- Body of a wafer saw's air-bearing spindle. One per machine, 100 a year.
- Datum: the axis, with x = 0 at the blade, rear negative.
- Bearing sleeve: 42 mm, x = −315 to −47. Its head and the thrust parts: 46 mm, on to −20.
- Motor jacket and rear cap: 66 mm, −316 to −430.
- Air at 5.5 bar goes to ten sleeve grooves between −309 and −51, and to −27.5. Coolant goes to −70, −180, −290 and the jacket, in at −333 and out at −397. Spent air comes from six grooves, at −36, −43, −97.5, −152.5, −207.5 and −262.5, and leaves through the motor. All hoses join at the rear cap.
- Clamp: 88 mm bore, −420 to −305, with a keyway for a 6 mm pin.
- Wall seal: 64 mm, cut to this body's outline, sliding along the front part.
- Front cap: four M3 screws, 26.5 mm from the axis, reach 8 mm into the nose. Rear cap: four M4 screws, 38 mm from the axis, reach 10 mm into the tail; its three passages meet this body's at 37.5 mm.
- The blade's radius is 27.78 mm. When it touches the chuck, this body must clear it by 2.5 mm.
- 80 N at the blade; water and slurry.

Water inside and slurry outside call for stainless; 304 is turned to a 64 mm barrel and an 88 mm motor case in one piece, 410 mm long.

A 64 mm barrel has a larger radius than the blade and would hit the wafer first. Its underside is therefore cut flat 25 mm below the axis, which gives 2.8 mm of clearance. That leaves 4 mm of wall under the sleeve and 2 mm under the thrust parts.

Elsewhere the barrel's wall is 9 to 11 mm, and the supplies run inside it. Four 4 mm galleries are drilled from the nose and plugged there, all in the upper half, away from the flat. Three more come from the rear through the case. Cross holes of 3 mm, drilled from outside and plugged, join them to the grooves. No hose then has to pass the wall seal.

The clamp ends 305 mm behind the blade. Stainless grows 16 microns per metre and degree, so each degree moves the blade 5 microns. That is why coolant runs forward to the bearings as well.

The model, in build123d:

```python
"""Spindle housing."""

import math
from build123d import *

X, Y, Z = Vector(1, 0, 0), Vector(0, 1, 0), Vector(0, 0, 1)
CUT = Mode.SUBTRACT


def axes(origin, x, z):
    return Location(Plane(origin, x_dir=x, z_dir=z))


def pair(half, middle=0):
    return middle - half, middle + half


def tan(degrees):
    return math.tan(math.radians(degrees))


G_EIGHTH = 9.728  # pipe thread G1/8
PITCH = {3: 0.5, 4: 0.7, 5: 0.8, 6: 1, 8: 1.25, G_EIGHTH: 0.907, 10: 1.5, 12: 1.75, 20: 2.5}
CORE = {3: 2.5, 4: 3.3, 5: 4.2, 6: 5, 8: 6.8, G_EIGHTH: 8.8, 10: 8.5, 12: 10.2, 20: 17.5}
DRILL_POINT = 118
BARREL_D = 64
BARREL_FLAT = 25
MOTOR_CASE_D = 88
SLEEVE_D = 42
THRUST_D = 46
NOSE = -20
SHOULDER = -300
TAIL = -430
TAIL_CAP = 15
TAIL_SPIGOT = 3
COLLAR_X = (-39, -33)
FLAT_END = SHOULDER + 3
SLEEVE_HEAD = -47
JOURNALS, JOURNAL_LONG, JOURNAL_PITCH, JOURNAL_START = 5, 50, 55, -45
JOURNAL_MIDDLES = [JOURNAL_START - JOURNAL_LONG / 2 - JOURNAL_PITCH * k for k in range(JOURNALS)]
THRUST_FEED_X = -27.5
JET_ROWS, COOLED_X = sorted(row for middle in JOURNAL_MIDDLES for row in pair(19, middle)), JOURNAL_MIDDLES[::2]
HEAD_VENT_X, VENTS_X = -43, [middle - JOURNAL_PITCH / 2 for middle in JOURNAL_MIDDLES[:-1]]
JACKET_X = (TAIL + TAIL_SPIGOT, -316)
JACKET_D = 66
CHANNELS_X = [-333 - 16 * k for k in range(5)]


def endwise(x, radius, angles, way):
    """Places on a face across the spindle; the angles count from +y toward +z."""
    return [Rot(angle, 0, 0) * axes((x, radius, 0), Y, way) for angle in angles]


def crosswise(xs, radius, angles):
    return [Rot(angle, 0, 0) * axes((x, radius, 0), X, Y) for x in xs for angle in angles]


AIR, COOLANT_IN, COOLANT_OUT = SUPPLIES = 90, 20, 160
EXHAUST, GALLERY_D, GALLERY_R, CASE_GALLERY_R, TRANSFER_X = 115, 4, 27.5, 37.5, JET_ROWS[0]
BARREL_GALLERIES, CASE_GALLERIES = endwise(NOSE, GALLERY_R, (*SUPPLIES, EXHAUST), X), endwise(TAIL, CASE_GALLERY_R, SUPPLIES, -X)
BARREL_CROSSINGS = (crosswise([THRUST_FEED_X, *JET_ROWS[1:]], BARREL_D / 2, [AIR]) + crosswise(COOLED_X, BARREL_D / 2, SUPPLIES[1:])
                    + crosswise([sum(COLLAR_X) / 2, HEAD_VENT_X, *VENTS_X], BARREL_D / 2, [EXHAUST]))
CROSSINGS = [  # drilled from outside to this depth, and plugged
    (BARREL_CROSSINGS, 12), (crosswise([TRANSFER_X], MOTOR_CASE_D / 2, [AIR]), 24), (crosswise([TRANSFER_X], MOTOR_CASE_D / 2, SUPPLIES[1:]), 16.5),
    (crosswise(CHANNELS_X[:1], MOTOR_CASE_D / 2, [COOLANT_IN]) + crosswise(CHANNELS_X[-1:], MOTOR_CASE_D / 2, [COOLANT_OUT]), 12)]
GALLERIES = (BARREL_GALLERIES[:-1], NOSE - TRANSFER_X + 2), (BARREL_GALLERIES[-1:], NOSE - JACKET_X[1] + 1), (CASE_GALLERIES, TRANSFER_X - TAIL + 2)
CROSSING_D = 3
NOSE_SEATS = endwise(-8, 26.5, (-25, 45, 135, 205), X)
TAIL_SEATS = endwise(TAIL - TAIL_CAP, 38, (45, 135, 225, 315), -X)
SMALL_DOWEL_D = 6
KEY_PIN_AT, KEY_PIN_LONG, KEY_PIN_OUT = crosswise([-395], MOTOR_CASE_D / 2, [0])[0], 10, 4  # it ends in the clamp's keyway, and sets the spindle's roll and reach


def outline(corners):
    """A closed sketch through corners (u, v) or (u, v, radius); a negative radius is a chamfer of that size."""
    spots, turns, edges = [Vector(*corner[:2]) for corner in corners], [], []
    for k, (spot, corner) in enumerate(zip(spots, corners)):
        if len(corner) == 2:
            turns.append([spot])
            continue
        back, on = (spots[k - 1] - spot).normalized(), (spots[(k + 1) % len(spots)] - spot).normalized()
        radius, half = corner[2], math.radians(back.get_angle(on)) / 2
        run = radius / math.tan(half)
        crown = spot + (back + on).normalized() * (radius / math.sin(half) - radius)
        turns.append([spot + back * run, crown, spot + on * run] if radius > 0 else [spot - back * radius, spot - on * radius])
    for k, turn in enumerate(turns):
        if (turns[k - 1][-1] - turn[0]).length > 1e-6:
            edges.append(Edge.make_line(turns[k - 1][-1], turn[0]))
        if len(turn) > 1:
            edges.append(Edge.make_three_point_arc(*turn) if len(turn) == 3 else Edge.make_line(*turn))
    return Face(Wire(edges))


def block(xs, ys, zs, mode=Mode.ADD):
    with Locations((sum(xs) / 2, sum(ys) / 2, sum(zs) / 2)):
        Box(*(abs(b - a) for a, b in (xs, ys, zs)), mode=mode)


def turned(profile, axis=Z, mode=Mode.ADD):
    """A profile of (radius, place along the axis), revolved."""
    body = revolve(Plane.XZ * outline(profile), Axis.Z, mode=Mode.PRIVATE)
    add(body if axis is Z else axes((0, 0, 0), Y, X) * body, mode=mode)


def point(d):
    return d / 2 / tan(DRILL_POINT / 2)


def blind(seats, d, depth):
    """Holes that end in the drill's point."""
    with Locations(*seats):
        turned([(0, 0), (d / 2, 0), (d / 2, -depth), (0, -depth - point(d))], mode=CUT)


def tap(seats, thread, screw):
    """Holes that are tapped two pitches past a screw of this length, and drilled two more."""
    core, tapped, drilled = CORE[thread], screw + 2 * PITCH[thread], screw + 4 * PITCH[thread]
    with Locations(*seats):
        turned([(0, 0), (thread / 2, 0), (thread / 2, -tapped), (core / 2, -tapped), (core / 2, -drilled), (0, -drilled - point(core))], mode=CUT)


def barrel_flat():
    """The barrel's underside is cut back to pass over the wafer."""
    block((FLAT_END, 0), pair(BARREL_D), (-BARREL_D, -BARREL_FLAT), CUT)


seat, mouth, jacket = SLEEVE_D / 2, THRUST_D / 2, JACKET_D / 2
with BuildPart() as housing:
    turned([(mouth, NOSE - 1.5), (mouth + 0.5, NOSE), (BARREL_D / 2, NOSE, -0.5), (BARREL_D / 2, SHOULDER, 2), (MOTOR_CASE_D / 2, SHOULDER, -1), (MOTOR_CASE_D / 2, TAIL, -0.5),
            (jacket + 0.6, TAIL), (jacket, TAIL + 2), (jacket, JACKET_X[1]), (seat, JACKET_X[1], -1), (seat, SLEEVE_HEAD, -0.5), (mouth, SLEEVE_HEAD)], X)
    barrel_flat()
    for places, depth in GALLERIES:
        blind(places, GALLERY_D, depth)
    for places, depth in CROSSINGS:
        blind(places, CROSSING_D, depth)
    blind([KEY_PIN_AT], SMALL_DOWEL_D, KEY_PIN_LONG - KEY_PIN_OUT + 1)
    tap(NOSE_SEATS, 3, 20)
    tap(TAIL_SEATS, 4, 25)

result = housing.part
```
